Rain gets into the open slot in which a glider's wings swing. Below the slot are gears and electronics, so the deck openings need a lid. x is aft of the nose tip, z up from the bench, y from the centre line.

The deck is flat at z 270 back to x 376, then falls in a smooth curve through 266.8 at 382, 265 at 388 and 263.5 at 397 to 262.5 at 412, and runs on level. To be covered: an opening 52 wide, from just behind a bridle bar, whose rear face is at x 336.5, back to 390; one 60 wide from 383; one 105 wide from 391.5 to 440. The first opening runs on forward under the bar. A rib of the fairing above the deck stands on the lid at x 365 and parts the slot from the space ahead, where the leads and a hose of the lid's sensors go down into the opening. Behind the lid, the shoulder of a stop post begins at x 443, and the post's rubber sleeve lies over the lid's last 5 mm; it is pulled off first.

Two wing shafts come up at x 410, y ±22. Their flanges are 25 across, and the wing lugs turn on top of them at z 265.5. The lid also carries two sensors, 15 g together, near x 351. It must come off for repairs. Air to −70 °C; 50 a year.

The lid has to follow a curved deck, stay under the turning lugs and keep water from running down two shafts. It carries only 15 g, so it can be thin.

It is a 0.9 mm sheet, 0.7 mm where it falls most steeply, shaped to the deck, flat in front, dropping 7.5 mm, then flat again. It laps the 60 and 105 mm openings by 2.5 mm, enough for a strip of double-sided tape that seals it and still peels off. It starts at x 338, just behind the bar, and so leaves the way down open for the sensors' leads.

Each shaft passes through a 26 mm hole, 0.5 mm clear of its flange all round. A collar 1 mm thick stands round the hole up to z 265. Water on the sheet has to climb about 0.4 mm to get in at the collar's front, where the sheet still slopes, and 1.5 mm behind. The lug still clears the collar by 0.5 mm.

The collars alone don't keep the water out: drops on paint stand 1 to 3 mm high, and the sloping sheet leads them to the collar's low front. The lug leaves no room for a higher collar. So the 0.5 mm gap between flange and collar must be filled all round with a water-resistant grease that stays soft at −70 °C, before the wings go on and each time the lid has been off.

Printing in resin gives the curve and the collars in one piece without a forming tool. It is printed on its edge, then sanded and painted.

The part in FreeCAD (millimetres):

```python
"""Deck cover. Lies on the deck and on the slot's floor. Its collars, with grease in the gap round each flange, keep running water from the pivots."""

import FreeCAD as App
import Part
from FreeCAD import Vector

WING_Z = 270  # the wings' plane, and the seam under the fairing
BOND = 0.1  # half of this is left under the sheet for the tape
SLOT_HALF = 7.5
SLOT_NOSE = [(376, 0), (382, 3.2), (388, 5), (397, 6.5), (412, SLOT_HALF)]  # station, half height
DECK_Z = WING_Z - SLOT_HALF
PIVOT_X, PIVOT_Y = 410, 22  # the pivots' station, and half their spacing
BASE_WIDE = 52
FLANGE_D = 25
SWEEP_OPENING, SWEEP_NECK = (391.5, 440), (383, 30)  # the neck: station and half width
COVER_FRONT, COVER_T, COVER_LAP, COVER_COLLAR = 338, 0.9, 2.5, 265  # front edge, thickness, lap over the openings, height of the collars' top
COVER_TOP = WING_Z + BOND / 2 + COVER_T


def rounds(places, d, top, bottom):
    """A cylinder on the z axis of each place."""
    return [Part.makeCylinder(d / 2, top - bottom, Vector(x, y, z + bottom)) for x, y, z in places]


def both_sides(half):
    return [*half, *[(x, -y) for x, y in half[::-1]]]


def spline(points, start, end):
    """A cubic through the points, with chord lengths as knots and the given derivatives at its ends."""
    knots = [0.0]
    for a, b in zip(points, points[1:]):
        knots.append(knots[-1] + a.distanceToPoint(b))
    last = len(points) - 1
    poles = [
        points[0],
        points[0] + start * ((knots[1] - knots[0]) / 3),
        *points[1:-1],
        points[-1] - end * ((knots[-1] - knots[-2]) / 3),
        points[-1],
    ]
    # move the inner poles until the curve runs through every point
    for _ in range(100):
        for i in range(1, last):
            u0, u1, u2, u3, u4 = [knots[min(max(k, 0), last)] for k in range(i - 2, i + 3)]
            before = (u3 - u2) ** 2 / ((u3 - u1) * (u3 - u0))
            after = (u2 - u1) ** 2 / ((u3 - u1) * (u4 - u1))
            poles[i + 1] = (points[i] - poles[i] * before - poles[i + 2] * after) * (1 / (1 - before - after))
    curve = Part.BSplineCurve()
    curve.buildFromPolesMultsKnots(poles, [4] + [1] * (last - 1) + [4], knots, False, 3)
    return curve.toShape()


def layer(bottom, top):
    """All between two heights over the deck, following the slot's floor down, across the full width."""
    y = -wide - 1
    lines = []
    for z in (bottom, top):
        nose = [Vector(x, y, z - h) for x, h in SLOT_NOSE]
        lines.append([
            Part.makeLine(Vector(COVER_FRONT, y, z), nose[0]),
            spline(nose, Vector(0.8, 0, -0.6) * 0.8, Vector(1, 0, 0)),
            Part.makeLine(nose[-1], Vector(end, y, z - SLOT_HALF)),
        ])
    back = Part.makeLine(Vector(end, y, bottom - SLOT_HALF), Vector(end, y, top - SLOT_HALF))
    front = Part.makeLine(Vector(COVER_FRONT, y, top), Vector(COVER_FRONT, y, bottom))
    section = Part.Face(Part.Wire([*lines[0], back, *lines[1][::-1], front]))
    return section.extrude(Vector(0, -2 * y, 0))


neck, wide, step, end = SWEEP_NECK[1] + COVER_LAP, BASE_WIDE + 0.5 + COVER_LAP, SWEEP_OPENING[0] - COVER_LAP, SWEEP_OPENING[1] + COVER_LAP
half, pivots = [(COVER_FRONT, neck), (step, neck), (step, wide), (end, wide)], [(PIVOT_X, side * PIVOT_Y, DECK_Z + 0.5) for side in (-1, 1)]

outline = [Vector(x, y, DECK_Z) for x, y in both_sides(half)]
plan = Part.Face(Part.makePolygon([*outline, outline[0]])).extrude(Vector(0, 0, COVER_TOP + 1 - DECK_Z))

# the collars start halfway through the sheet
above = layer(COVER_TOP - COVER_T / 2, COVER_TOP + 10)
collars = [collar.common(above) for collar in rounds(pivots, FLANGE_D + 3, COVER_COLLAR - DECK_Z - 0.5, 0)]

cover = layer(COVER_TOP - COVER_T, COVER_TOP).common(plan)
cover = cover.fuse(collars).removeSplitter()
cover = cover.cut(rounds(pivots, FLANGE_D + 1, 10, -1)).removeSplitter()

result = cover
Part.show(result)
```
